On top of a moving carriage, this part carries a valve manifold and the wire guides of eight heads. The datum is the middle of the carriage plate's front face, y to the rear. That plate is 20 mm thick, with M5 threads in its top edge at x = ±150, y = 10. Two 12 mm thick cheeks at x = ±266 reach forward to y = -108, with M5 threads at y = -90.

The manifold (470 x 38 x 55 mm, 2.6 kg) hangs below, with M5 threads at x = ±225, y = -49. Eight tubular posts of 0.14 kg, 60 mm apart at y = -95, stand above on M8 studs 10 mm long; wire runs down through them. Two flat guide plates lie on top, over x = 127 to 233 on each side and from y = -28 to the rear, on M5 screws at x = ±145 and ±215, y = -15. Needed: 40 a year.

The part is a shelf held along its rear edge and at both ends, so a flat 6061 plate of 550 x 128 mm covers it. At 10 mm thickness the posts' studs engage over their full length, and the wire passes straight through.

Manifold and posts weigh about 37 N. Taken at mid-span between the cheeks, with no help from the rear edge, they bend the plate by 37 x 532³ / (48 x 70,000 x 10,667) = 0.16 mm, which does no harm to valves or wire.

The M5 screws into the carriage plate lie under the guide plates, so their heads are sunk 5 mm, flush with the top. The cheek and manifold screws are sunk alike, with the same tool. The plate is milled from tooling plate, tapped in a jig and anodised.

The part in CadQuery (millimetres):

```python
"""Top plate: x and y from the middle of the carriage plate's front face, z from this plate's upper face."""

import cadquery as cq


def both(size, middle=0):
    return (middle - size, middle + size)


def row(count, pitch, middle=0):
    return [middle + (k - (count - 1) / 2) * pitch for k in range(count)]


def grid(xs, y):
    """A point at every given x, all at the same y."""
    return [(x, y) for x in xs]


CLEARANCE = {3: 3.4, 4: 4.5, 5: 5.5, 6: 6.6, 8: 9, 10: 11, 12: 13.5}
CAP_HEAD = {3: 5.5, 4: 7, 5: 8.5, 6: 10, 8: 13, 10: 16, 12: 18}
SADDLE_W = 520
SADDLE_T = 20
CHEEK_T = 12
CHEEK_D = 128
TOP_PLATE_W, TOP_PLATE_T = 550, 10
TOP_PLATE_SCREWS = grid(both(150), SADDLE_T / 2) + grid(both((SADDLE_W + CHEEK_T) / 2), -90)
WIRE_POST_X = row(8, 60)
WIRE_POST_Y = -95
POST_STUD = 8
MANIFOLD_Y = -49
MANIFOLD_SCREWS = both(225)
SHELF_X = 180
SHELF_SCREWS = both(35)
PAY_OFF_SCREW_Y = -15


plate = (
    cq.Workplane("XY")
    .box(TOP_PLATE_W, CHEEK_D, TOP_PLATE_T, centered=(True, False, False))
    .translate((0, SADDLE_T - CHEEK_D, -TOP_PLATE_T))
)
plate = (
    plate.faces(">Z")
    .workplane(origin=(0, 0, 0))
    .pushPoints(TOP_PLATE_SCREWS + grid(MANIFOLD_SCREWS, MANIFOLD_Y))
    .cboreHole(CLEARANCE[5], CAP_HEAD[5] + 1, 5)
)
plate = (
    plate.faces(">Z")
    .workplane(origin=(0, 0, 0))
    .pushPoints(grid(WIRE_POST_X, WIRE_POST_Y))
    .hole(POST_STUD)
)
plate = (
    plate.faces(">Z")
    .workplane(origin=(0, 0, 0))
    .pushPoints(grid([x + d for x in both(SHELF_X) for d in SHELF_SCREWS], PAY_OFF_SCREW_Y))
    .hole(5)
)

result = plate
```
